It encloses a belt reduction and carries its motor. Datum: drive shaft axis at the drive housing's flat side; u outward, y along the module, z up.

- Drive housing: M5 threads at y ±21, z ±13. Its bearing, 35 outside, ends flush at u 0, and only this part holds it in.
- Large pulley: 78.5 diameter, u 16.5 to 36.5; hub 26 diameter from u 0.
- Motor axis: z −64.9. The motor sits on a plate 68 (y) x 66 x 11, corners R6, flush at u 0. It must shift ±3 in z and be clamped from the belt side, into M4 threads at y ±29, 15 above and below the motor axis.
- Motor pulley: 30 diameter, u 4 to 33.5. With the motor at mid setting, a 2.5 mm key must reach it along y from either side, at u 8.5, 9 below its axis.
- Lid at u 38: M3 screws at y ±38, z 35.7 and −102.3.

Room: y from −45.5, z −128 to 50. Belt pull 300 N, torque 3.8 N m. Dusty. 500 a year.

Belt room and motor pocket lie back to back, so I mill one block of 6061-T6, 88 x 150 x 38 mm, from both sides and anodise it.

From the lid side, a room 81 mm wide and 23 mm deep clears the large pulley by 1.25 mm at the sides and 0.95 mm at the top. Its R36 corners follow the pulley at the top and leave solid metal for the lid's threads.

From the other side, a pocket 68.2 x 72 x 11 mm guides the motor plate and gives it 3 mm each way. A 4 mm web remains between pocket and room. Four slots in it, 4.5 mm wide, take the clamp screws, and a 40 mm wide slot passes the pulley.

Around the shaft the wall stays 15 mm thick. It has a 30 mm hole for the hub, which leaves 2.5 mm of face all round to hold the bearing in, and sinks the M5 heads 5.5 mm, out of the pulley's way. An oval of 6.5 x 4.5 mm in each flank admits the key. Left open, both ovals would let dust in to the belt, so I close each with an adhesive aluminium foil patch, 12 x 10 mm, once the pulley is clamped. The patch has 2.75 mm of flat flank to stick on all round. Whoever reaches for the clamp screw again peels it off and sticks on a new one.

The model, in FreeCAD:

```python
"""Side housing.

The origin is on the drive shaft's axis, 36 mm inside the drive housing's flat side.
x runs inward, so the brief's u is -36 - x; y and z are the brief's.
"""

import FreeCAD as App
import Part
from FreeCAD import Vector

RIGHT = Vector(1, 0, 0)
PITCH = {3: 0.5, 4: 0.7, 5: 0.8, 6: 1}


def pm(half, middle=0):
    return [middle - half, middle + half]


def grid(x, ys, zs):
    return [Vector(x, y, z) for y in ys for z in zs]


UNDERSIDE = 80
AXIS_Z = 28.3
HOUSING_X, LID_X, SIDE_R, SIDE_TOP, SIDE_BOTTOM = -36, -74, 2, 70 - AXIS_Z, -UNDERSIDE - AXIS_Z
MOTOR_Z, OVAL_X, OVAL_DROP, OVAL = -36.6 - AXIS_Z, -44.5, 9, (6.5, 4.5)  # the oval lets a key in to the motor pulley's clamp screw
SIDE_Y, SIDE_WALL, SIDE_FLOOR, SHAFT_HOLE = 44, 3.5, -51, 30
BELT_ROOM = pm(SIDE_Y - SIDE_WALL), (SIDE_BOTTOM + SIDE_WALL, SIDE_TOP - 1.5), 36
MOTOR_PLATE, MOTOR_PLATE_R, TAKE_UP, TAKE_UP_W, PULLEY_HOLE = (68, 66, 11), 6, 3, 4.5, 38
PLATE_POCKET = pm(MOTOR_PLATE[0] / 2 + 0.1), pm(MOTOR_PLATE[1] / 2 + TAKE_UP, MOTOR_Z), MOTOR_PLATE_R
FLOOR_T = HOUSING_X - SIDE_FLOOR
SIDE_BOLTS = grid(SIDE_FLOOR, pm(21), pm(13))
LID_BOLTS = grid(LID_X, pm(SIDE_Y - 6), [SIDE_BOTTOM + 6, SIDE_TOP - 6])
SLOTS = grid(SIDE_FLOOR, pm(29), pm(15, MOTOR_Z))


def panel(x, depth, ys, zs, radius):
    """A block from x towards +x, its edges along x rounded."""
    block = Part.makeBox(depth, ys[1] - ys[0], zs[1] - zs[0], Vector(x, ys[0], zs[0]))
    corners = [e for e in block.Edges if abs(e.Vertexes[0].X - e.Vertexes[1].X) > 1e-6]
    return block.makeFillet(radius, corners)


def slot(centre, along, width, way):
    """A slot with its arc centres at centre +/- along, extruded by `way`."""
    side = along.cross(way).normalize() * (width / 2)
    end = Vector(along).normalize() * (width / 2)
    p, q = centre + along, centre - along
    wire = Part.Wire([
        Part.Arc(p + side, p + end, p - side).toShape(),
        Part.LineSegment(p - side, q - side).toShape(),
        Part.Arc(q - side, q - end, q + side).toShape(),
        Part.LineSegment(q + side, p + side).toShape(),
    ])
    return Part.Face(wire).extrude(way)


housing = panel(LID_X, HOUSING_X - LID_X, pm(SIDE_Y), (SIDE_BOTTOM, SIDE_TOP), SIDE_R)

cuts = [
    panel(LID_X, SIDE_FLOOR - LID_X, *BELT_ROOM),
    panel(HOUSING_X - MOTOR_PLATE[2], MOTOR_PLATE[2], *PLATE_POCKET),  # the motor plate slides here
    Part.makeCylinder(SHAFT_HOLE / 2, FLOOR_T, Vector(SIDE_FLOOR, 0, 0), RIGHT),
]

through = Vector(FLOOR_T, 0, 0)
take_up = Vector(0, 0, TAKE_UP)
cuts.append(slot(Vector(SIDE_FLOOR, 0, MOTOR_Z), take_up, PULLEY_HOLE + 2, through))
for p in SLOTS:
    cuts.append(slot(p, take_up, TAKE_UP_W, through))

# a foil patch, 12 x 10, closes each oval once the pulley is clamped
oval_depth = SIDE_Y - MOTOR_PLATE[0] / 2
for y in pm(SIDE_Y):
    inward = oval_depth if y < 0 else -oval_depth
    cuts.append(slot(Vector(OVAL_X, y - inward, MOTOR_Z - OVAL_DROP),
                     Vector((OVAL[0] - OVAL[1]) / 2, 0, 0), OVAL[1], Vector(0, 2 * inward, 0)))

# counterbored holes for the side bolts
for p in SIDE_BOLTS:
    cuts.append(Part.makeCylinder(5.5 / 2, FLOOR_T, p, RIGHT))
    cuts.append(Part.makeCylinder(9.5 / 2, 5.5, p, RIGHT))

# blind threads for the lid bolts: the core goes three pitches deeper
thread, thread_depth = 3, 8
core = thread - PITCH[thread]
deep = thread_depth + 3 * PITCH[thread]
for p in LID_BOLTS:
    cuts.append(Part.makeCylinder(thread / 2, thread_depth, p, RIGHT))
    cuts.append(Part.makeCylinder(core / 2, deep, p, RIGHT))
    cuts.append(Part.makeCone(core / 2, 0, 0.3 * core, p + RIGHT * deep, RIGHT))

for tool in cuts:
    housing = housing.cut(tool)

result = housing.removeSplitter()
Part.show(result)
```
